Inside a prosthetic thumb we need a skeleton that holds its motor and links its two joints. Datum: the root pivot; X along the thumb, Z to the gripping side, mm.

Both pivots are 3 mm pins: the root at (0, 0), round a bracket 9.6 wide, and the outer joint at (87, 7), round a tongue 13 wide. The drive lies along X at z 9.5. Its 9.045 sleeve spans x 7.3 to 13.3 and ends in a shoulder that pushes toward the root with 500 N. Behind that it is 10.4 across, then 13, and ends at x 82.5. It goes in from the tip's end. A 2 mm link runs below it, in the middle plane, from the bracket, at (−1.3, 4.6), to the thumb's tip.

The pad, about 20 beyond the outer joint, takes 40 N from any side. A plastic shell, 21 wide outside at the outer joint, covers everything and is glued to the skeleton's sides. 1,000 a year, for right and left hands.

The motor fills the middle, so the structure has to pass either side of it: two plates joined by a bulkhead near the root. I keep it symmetrical, so one part serves both hands, and mill it from 7075.

The plates are 1.8 mm thick and 13.4 mm apart, which clears the 13 mm drive and makes 17 mm overall. Sideways is the worst load. Each plate takes 20 N and bends in an S over 74 mm: 20 × 37 / 4.3 mm³ = about 170 MPa, or some 270 MPa across the outer pin's hole, well under this alloy's 500. Bare plates would also give 20 × 74³ / (12 × 71,000 × 3.9 mm⁴) = about 2.4 mm at the outer joint, and touch the drive, which is only 0.2 mm away at its widest. So the shell must be glued to both plates: it ties them into a stiff box.

The bulkhead is 6 mm thick with a 9 mm bore. The sleeve is pressed in from the tip's end until its shoulder seats, so the grip pushes it home. For that, the two corners between bulkhead and plates on this side have a radius of only 1.25 mm, which leaves a flat 10.9 mm wide for a shoulder 10.4 mm across. The 2.1 mm radius that I use on the root's side would leave 9.2 mm here, and hold the shoulder 0.09 mm off. Toward the root the plates thicken to 3.5 mm and close to 10 mm apart, to fit the bracket. Below the bore I open the bulkhead, so that link and bracket have room as the thumb closes.

CAD program (CadQuery, mm):

```python
"""Thumb frame."""

import math
import cadquery as cq

PIVOT_D = 3
EAR_IN = 5
EAR_R = 4.6
NUT_FACE = -13.3
SLEEVE_D = 9
SHOULDER_AT = -19.3
THUMB_JOINT = (87, 7)
THUMB_DRIVE_X, THUMB_DRIVE_Z = -6, 9.5
FRAME_IN = 6.7
FRAME_OUT = 8.5


def swung(point, angle, about=(0, 0)):
    c, s = math.cos(math.radians(angle)), math.sin(math.radians(angle))
    return about[0] + c * point[0] - s * point[1], about[1] + s * point[0] + c * point[1]


def bearing_of(a, b):
    return math.degrees(math.atan2(b[1] - a[1], b[0] - a[0]))


def belt(plane, *wheels):
    """The outline of a belt laid anticlockwise round (x, y, r): r is negative at a hollow."""
    runs = []
    for a, b in zip(wheels, wheels[1:] + wheels[:1]):
        way = bearing_of(a, b) - math.degrees(math.asin((b[2] - a[2]) / math.dist(a[:2], b[:2])))
        runs.append((swung((0, -a[2]), way, a), swung((0, -b[2]), way, b)))
    wire = cq.Workplane(plane).moveTo(*runs[0][0])
    for run, following in zip(runs, runs[1:] + runs[:1]):
        wire = wire.lineTo(*run[1]).tangentArcPoint(following[0], relative=False)
    return wire.close()


def oblong(x0, x1, half_width, z0, z1):
    """A block from x0 to x1 and z0 to z1, centred across y."""
    return cq.Workplane("XY", origin=(x0, 0, z0)).box(x1 - x0, 2 * half_width, z1 - z0, centered=(False, True, False))


face, back = THUMB_DRIVE_X - NUT_FACE, THUMB_DRIVE_X - SHOULDER_AT

side = belt(
    "XZ",
    (0, 0, EAR_R),
    (30, -21, -25),
    (*THUMB_JOINT, EAR_R - 0.6),
    (30, 42.6, -30),
    (back - 2, THUMB_DRIVE_Z + 3, 3),
    (face + 1.5, THUMB_DRIVE_Z + 4, 2),
)
frame = (
    side.extrude(FRAME_OUT, both=True)
    .cut(oblong(-10, face, EAR_IN, -30, 30).edges("|Z").fillet(2.1))
    .cut(oblong(back, 100, FRAME_IN, -30, 30).edges("|Z").fillet(1.25))  # tight corners, so that the drive's shoulder seats flat
    .cut(oblong(0, 20, EAR_IN, THUMB_DRIVE_Z - 21, THUMB_DRIVE_Z - 6))
)
frame = (
    frame.copyWorkplane(cq.Workplane("YZ", origin=(back, 0, THUMB_DRIVE_Z)))
    .pushPoints([(0, 0)])
    .cskHole(SLEEVE_D, SLEEVE_D + 0.6, 90, depth=back - face + 1.5)
)
frame = (
    frame.copyWorkplane(cq.Workplane("XZ", origin=(0, -20, 0)))
    .pushPoints([(0, 0), THUMB_JOINT])
    .hole(PIVOT_D, 40)
)

result = frame
```
